The last gear in a toy's wheel drive sits on the wheel's axle and turns at 130 rpm, in both directions and in grease. It must give 3.7:1 from a 10-tooth pinion of module 0.5 and 20° pressure angle, shifted out by 0.35 module, at a centre distance of 11.75 mm. The axle's seat is 3 mm steel, knurled, and ends at a 4 mm shoulder, the datum. The pinion runs from 0.6 mm before it to 2.9 mm beyond. The housing leaves a radius of 9.9 mm, and its cover has a boss 3.1 mm beyond the shoulder. The motor can stall at 0.035 N m on this gear. With two in each toy, 200,000 are needed a year.

A ratio of 3.7 on 10 teeth means 37 teeth. The pinion is shifted out by 0.35 module, so this gear is shifted in by as much, which keeps the 11.75 mm centre distance. Its tip circle is 19.15 mm and clears the housing by 0.3 mm. Teeth are 0.05 mm thin for backlash.

At stall the teeth carry 0.035 N m / 9.25 mm = 3.8 N. Acetal takes that easily, runs quietly in grease and comes finished from the mould, where a metal gear would cost more and gain nothing.

The gear is a plain disc 2.8 mm thick, so it stays within the pinion's length and 0.3 mm short of the cover's boss. Its bore is 2.94 mm for the 3 mm knurl. The worker presses it on until it meets the shoulder, and no gauge is needed.

The part in build123d (millimetres):

```python
"""Output gear. It turns about x; the axle's shoulder, the datum, is at x = 13.7, and the gear lies beyond it toward +x."""

import math
from functools import cache
from build123d import *

PIN_DRAFT = 0.6
TIGHT = 0.06
MODULE, SHIFT, BACKLASH = 0.5, 0.35, 0.1
STAGES = [(8, 28), (10, 37), (10, 37)]
LAYERS = [(7.9, 10), (10.6, 13.1), (13.7, 16.5)]
AXLE = (3, 25)
X = Vector(1, 0, 0)
Z = Vector(0, 0, 1)
CUT = Mode.SUBTRACT


def tan(degrees):
    return math.tan(math.radians(degrees))


def turned(at, way, *steps):
    """A body of revolution about a line through at; each step is (distance along, diameter)."""
    plane = Plane(Vector(at), x_dir=Z if abs(way.Z) < 0.9 else X, z_dir=way)
    profile = [(0, 0, steps[0][0]), *((d / 2, 0, s) for s, d in steps if d), (0, 0, steps[-1][0])]
    return Solid.revolve(Face(Wire.make_polygon([plane.from_local_coords(p) for p in profile])), 360, Axis(plane.origin, way))


def bore(at, way, d, depth, draft=PIN_DRAFT):
    """A cored hole with a lead-in at its mouth."""
    return turned(at, way, (-0.1, d + 0.7), (0.3, d), (depth, d - 2 * depth * tan(draft)))


def teeth(count, x0, x1):
    """An involute spur gear about x, 20 degrees; pinions are shifted out and wheels in."""
    shift, pitch = SHIFT if count < 17 else -SHIFT, MODULE * count / 2
    base, root = pitch * math.cos(math.radians(20)), pitch + MODULE * (shift - 1.25)
    tip = pitch + MODULE * (shift + (0.85 if count < 17 else 1))
    involute = lambda r: math.tan(a := math.acos(min(base / r, 1))) - a
    half = lambda r: (MODULE * (math.pi / 2 + 2 * shift * tan(20)) - BACKLASH / 2) / (2 * pitch) + involute(pitch) - involute(r)
    radii = [max(base, root) + (tip - max(base, root)) * t for t in (0, 0.4, 1)]
    edges = []
    for k in range(count):
        at = lambda r, s, n=k: Vector(x0, r * math.cos(n * math.tau / count + s * half(r)), r * math.sin(n * math.tau / count + s * half(r)))
        edges += [Edge.make_three_point_arc(*(at(r, -1) for r in radii)), Edge.make_line(at(tip, -1), at(tip, 1)), Edge.make_three_point_arc(*(at(r, 1) for r in radii[::-1]))]
        gap = [at(radii[0], 1), *([at(root, 1), at(root, -1, k + 1)] if root < base else []), at(radii[0], -1, k + 1)]
        edges += [Edge.make_line(p, q) for p, q in zip(gap, gap[1:])]
    return Solid.extrude(Face(Wire(edges)), X * (x1 - x0))


@cache
def make_output_gear():
    with BuildPart() as gear:
        add(teeth(STAGES[2][1], *LAYERS[2]))
        add(bore((LAYERS[2][0], 0, 0), X, AXLE[0] - TIGHT, 4, 0), mode=CUT)
    return gear.part


result = make_output_gear()
```
